A small turbopump's lower bearing floats on a flat spring, and this part joins the two. Datum is the spring's upper face.

The spring has a 22 mm bore, is 0.6 mm thick and takes three M3 screws on a 32 mm circle. It pushes up with as much as 40 N. The bearing, 22 mm outside and 7 mm wide, has its lower face at 2.6 mm. Only the outer ring may be touched; the inner one turns at 60,000 rpm with an 11.5 mm nut below it. Two rubber rings of 2 mm cord, side by side, must hold the outer ring and damp it, and a jolt must not crush them.

Motor windings begin at 13.6 mm, and wires and their clip along the wall leave a space 43 mm across. Fore-vacuum. 1,500 a year.

I turn the cup from 304 so that pilot, lip and bore share one axis.

A lip at 2.6 mm carries the outer ring from beneath. Its 18.5 mm opening overlaps that ring by 1.75 mm and lets the nut turn freely.

The rubber rings lie in a groove 25.4 mm across and 4.8 mm high. That leaves 1.7 mm for a 2 mm cord, a 15% squeeze. Above and below the groove the bore is 22.14 mm, so after 0.07 mm of sideways movement the bearing meets metal and the rubber is spared.

A pilot of 21.96 mm, 1 mm high, enters the spring's bore and centres the cup. The outside is 38 mm, which leaves 1.5 mm of metal outside the screw holes and 2.5 mm to the wires and their clip. At 10 mm high it covers the bearing and stays 3.6 mm below the windings.

The model, in build123d:

```python
"""Bearing cup."""

from build123d import *

EDGE = 0.3
BEARING_D = 22
BEARING_W = 7
LIP_D = 18.5
LOWER_Z = 12
DAMPER_SEAT = 25.4
DAMPER_GROOVE = 4.8
STOP_D = BEARING_D + 0.14  # lands beside the dampers stop the bearing after 0.07 of sideways movement
SMALL_M = 3
HUB_PCD = 32
HUB_SCREWS = 3
CUP_D = 38
CUP_H = 10
PILOT_D, PILOT_H, PILOT_PLAY = 22, 1, 0.04  # the spring centres the cup
SPRING_Z = 10
PRELOAD = 0.6
CUP_Z = SPRING_Z - PRELOAD


def circle(pcd, count, start=0):
    return [tuple(Vector(pcd / 2, 0).rotate(Axis.Z, start + 360 * i / count))[:2] for i in range(count)]


def half_section(*corners):
    """The face that is revolved about z. A corner is (diameter, z) or (diameter, z, chamfer)."""
    points, outline = [Vector(c[0] / 2, 0, c[1]) for c in corners], []
    for i, (corner, p) in enumerate(zip(corners, points)):
        neighbours = points[i - 1], points[(i + 1) % len(points)]
        outline += [p + (q - p).normalized() * corner[2] for q in neighbours] if corner[2:] else [p]
    return Face(Wire.make_polygon(outline))


def damper_seat(z):
    """Corners of the bore round a bearing that stands on z, going down."""
    top, bottom = z + (BEARING_W + DAMPER_GROOVE) / 2, z + (BEARING_W - DAMPER_GROOVE) / 2
    return [(STOP_D, top), (DAMPER_SEAT, top), (DAMPER_SEAT, bottom), (STOP_D, bottom)]


lip, pilot = LOWER_Z - CUP_Z, PILOT_D - PILOT_PLAY
with BuildPart() as cup:
    revolve(half_section((LIP_D, -PILOT_H), (pilot, -PILOT_H, EDGE), (pilot, 0), (CUP_D, 0, EDGE), (CUP_D, CUP_H, EDGE),
                         (STOP_D, CUP_H, EDGE), *damper_seat(lip), (STOP_D, lip), (LIP_D, lip)), Axis.Z)
    with Locations(*circle(HUB_PCD, HUB_SCREWS, 60)):
        Hole(SMALL_M / 2)

result = cup.part
```
